Design the cylinder body of a small pneumatic gripper, 800 a year, for 6.9 bar. Back from its front face, a 25 mm piston's skirt and seal sweep 36 to 45 mm and its bumper stops at 52.5 mm; a 30 mm guide, sealed up to 4.2 mm, fills the first 5.4 mm, with 23.5 mm springs between. A 36 x 39.5 mm head pulls on the front with 785 N through four M3 screws on a 27 mm square, located by a 3 mm dowel 19.5 mm off axis, 60° round from the switch side. The gripper mounts by its rear (four M4 on a 28 mm square, 3 mm dowels at ±16 mm) or by one side (four M4 on 31 x 20 mm, dowels at ±15.5 mm, centred at 28 mm). Opposite that side sit two switches, 6 mm blocks on 7.4 x 3.3 mm feet; a third side takes two M5 air ports.

The switch feet need undercut grooves along the whole length, so I extrude the section in 6063 and saw it. The grooves, 7.6 mm wide under a 6.2 mm mouth, lie in a 6 mm crown, which leaves 3.4 mm of metal to the bore.

The rear must stay a plain mounting face, so the bore is blind, with a 3.5 mm floor. It is 30 mm wide for the first 35 mm and 25 mm beyond. The piston seal therefore passes the front port without touching it, and 30° lead-ins ease both seals in. The thinnest flat wall is 3 mm, where 6.9 bar makes 0.69 x 15/3 = 3.5 MPa.

The front port opens just behind the guide's seal. The rear one ends in a 2 mm orifice near the floor. The side mounting holes pass the chamber with about 1.2 mm of wall, so they can't go deeper. Clear anodising gives the piston a hard surface to run on.

The part in build123d (millimetres):

```python
"""Body."""

import math
from build123d import *

LEAD_IN, DRILL_POINT, REAM_STOCK, REAM_ROOM = 0.3, 118, 0.2, 0.6
PRESS = 0.02
PITCH = {3: 0.5, 4: 0.7, 5: 0.8}  # ISO metric coarse
TAP_LEAD, TAP_ROOM = 2.2, 1.6  # pitches: from the full thread to the tap's tip, and on to the end of the drilling
BODY_W, BODY_D, BODY_L = 36, 39.5, 56
EDGE_R = 1
CROWN_H = 6
GROOVE_Y, GROOVE_MOUTH, GROOVE_W = 5.1, 6.2, 7.6
GROOVE_FLOOR, GROOVE_LIP, GROOVE_R = 18.3, 21.8, 0.4
BORE_D, BORE_DEPTH = 25, 52.5
CHAMBER_D, CHAMBER_DEPTH = 30, 35  # spring chamber: the piston seal passes the front port untouched
SEAL_LEAD, SEAL_LEAD_ANGLE = 0.5, 30
PORT_X, FRONT_PORT_Z, REAR_PORT_Z = 8.5, 7, 47.5
PORT_THREAD = 4.7  # full thread of an ISO 16030 port M5 x 0.8, for studs up to 4 long
FRONT_PORT_DRILL, ORIFICE_D, ORIFICE_DEPTH = 9.5, 2, 12.5
MOUNT_THREAD = 7  # full thread M4
REAR_PITCH, REAR_DOWEL_Y = 28, 16
SIDE_Z, SIDE_PITCH_Y, SIDE_PITCH_Z = 28, 31, 20
MOUNT_DOWEL_DEPTH = 3  # 3 H7, for ISO 2338 dowels
SCREW_PITCH = 27
SCREW_THREAD = 7.5
DOWEL_D = 3
DOWEL_IN_BODY = 4.5
DOWEL_R = 19.5
DOWEL_ANGLE = 60
SEAL_LEAD_L = SEAL_LEAD / math.tan(math.radians(SEAL_LEAD_ANGLE))
SCREWS = [(sx * SCREW_PITCH / 2, sy * SCREW_PITCH / 2) for sx, sy in ((1, 1), (1, -1), (-1, -1), (-1, 1))]
DOWEL = (DOWEL_R * math.cos(math.radians(DOWEL_ANGLE)), DOWEL_R * math.sin(math.radians(DOWEL_ANGLE)))
REAR_MOUNTS = [(sx * REAR_PITCH / 2, sy * REAR_PITCH / 2) for sx, sy in ((1, 1), (1, -1), (-1, -1), (-1, 1))]
REAR_DOWELS = [(0, REAR_DOWEL_Y), (0, -REAR_DOWEL_Y)]
SIDE_MOUNTS = [(sy * SIDE_PITCH_Y / 2, SIDE_Z + sz * SIDE_PITCH_Z / 2) for sy, sz in ((1, 1), (1, -1), (-1, -1), (-1, 1))]
SIDE_DOWELS = [(sy * SIDE_PITCH_Y / 2, SIDE_Z) for sy in (1, -1)]
PORTS = [(-PORT_X, FRONT_PORT_Z), (PORT_X, REAR_PORT_Z)]
DOWN = (Align.CENTER, Align.CENTER, Align.MAX)


def drilled_hole(d, depth):
    """A blind hole with its drill point, at the current locations."""
    Hole(d / 2, depth)
    with Locations((0, 0, -depth)):
        Cone(0, d / 2, d / 2 / math.tan(math.radians(DRILL_POINT / 2)), align=DOWN, mode=Mode.SUBTRACT)


def chamfered_hole(d, depth):
    CounterSinkHole(d / 2, d / 2 + LEAD_IN, depth, 90)


def tap_depths(d, thread):
    """How deep the tap's tip and the drill go for that length of full thread."""
    return thread + TAP_LEAD * PITCH[d], thread + (TAP_LEAD + TAP_ROOM) * PITCH[d]


def tapped_hole(d, thread):
    tapped, drilled = tap_depths(d, thread)
    chamfered_hole(d, tapped)
    drilled_hole(d - PITCH[d], drilled)


def reamed_hole(d, depth):
    """Reamed to depth; the flat-bottomed pilot goes a little further."""
    chamfered_hole(d, depth)
    Hole((round(d) - REAM_STOCK) / 2, depth + REAM_ROOM)


def body_section():
    x, y = BODY_W / 2, BODY_D / 2
    with BuildSketch() as section:
        with BuildLine():
            Polyline((x, y), (-x, y), (-x, -y), (x, -y))
            ThreePointArc((x, -y), (x + CROWN_H, 0), (x, y))
        make_face()
        fillet(section.vertices(), EDGE_R)
        with Locations((GROOVE_FLOOR, GROOVE_Y), (GROOVE_FLOOR, -GROOVE_Y)):
            RectangleRounded(GROOVE_LIP - GROOVE_FLOOR, GROOVE_W, GROOVE_R, align=(Align.MIN, Align.CENTER), mode=Mode.SUBTRACT)
            Rectangle(2 * CROWN_H, GROOVE_MOUTH, align=(Align.MIN, Align.CENTER), mode=Mode.SUBTRACT)
        fillet(section.vertices().filter_by_position(Axis.X, GROOVE_LIP + GROOVE_R, BODY_W), GROOVE_R)
    return section.sketch


with BuildPart() as body:
    extrude(body_section(), BODY_L)
    # Blind cylinder bore behind the spring chamber, each with a lead-in for its seal
    with BuildSketch(Plane.XZ):
        Polygon((0, 0), (CHAMBER_D / 2 + SEAL_LEAD, 0), (CHAMBER_D / 2, SEAL_LEAD_L), (CHAMBER_D / 2, CHAMBER_DEPTH),
                (BORE_D / 2 + SEAL_LEAD, CHAMBER_DEPTH), (BORE_D / 2, CHAMBER_DEPTH + SEAL_LEAD_L),
                (BORE_D / 2, BORE_DEPTH), (0, BORE_DEPTH), align=None)
    revolve(axis=Axis.Z, mode=Mode.SUBTRACT)
    # Joint face: head screws and dowel
    with Locations(*[Plane((x, y, 0), z_dir=(0, 0, -1)) for x, y in SCREWS]):
        tapped_hole(3, SCREW_THREAD)
    with Locations(Plane((*DOWEL, 0), z_dir=(0, 0, -1))):
        reamed_hole(DOWEL_D - PRESS, DOWEL_IN_BODY)
    # Rear mounting face
    with Locations(*[(x, y, BODY_L) for x, y in REAR_MOUNTS]):
        tapped_hole(4, MOUNT_THREAD)
    with Locations(*[(x, y, BODY_L) for x, y in REAR_DOWELS]):
        reamed_hole(DOWEL_D, MOUNT_DOWEL_DEPTH)
    # Side mounting face
    with Locations(*[Plane((-BODY_W / 2, y, z), z_dir=(-1, 0, 0)) for y, z in SIDE_MOUNTS]):
        tapped_hole(4, MOUNT_THREAD)
    with Locations(*[Plane((-BODY_W / 2, y, z), z_dir=(-1, 0, 0)) for y, z in SIDE_DOWELS]):
        reamed_hole(DOWEL_D, MOUNT_DOWEL_DEPTH)
    # Air ports: the front one, drilled through into the spring chamber, closes the jaws; the rear one opens them
    front, rear = (Plane((x, BODY_D / 2, z), z_dir=(0, 1, 0)) for x, z in PORTS)
    with Locations(front, rear):
        tapped_hole(5, PORT_THREAD)
    with Locations(front):
        Hole((5 - PITCH[5]) / 2, FRONT_PORT_DRILL)
    with Locations(rear):
        Hole(ORIFICE_D / 2, ORIFICE_DEPTH)

result = body.part
```
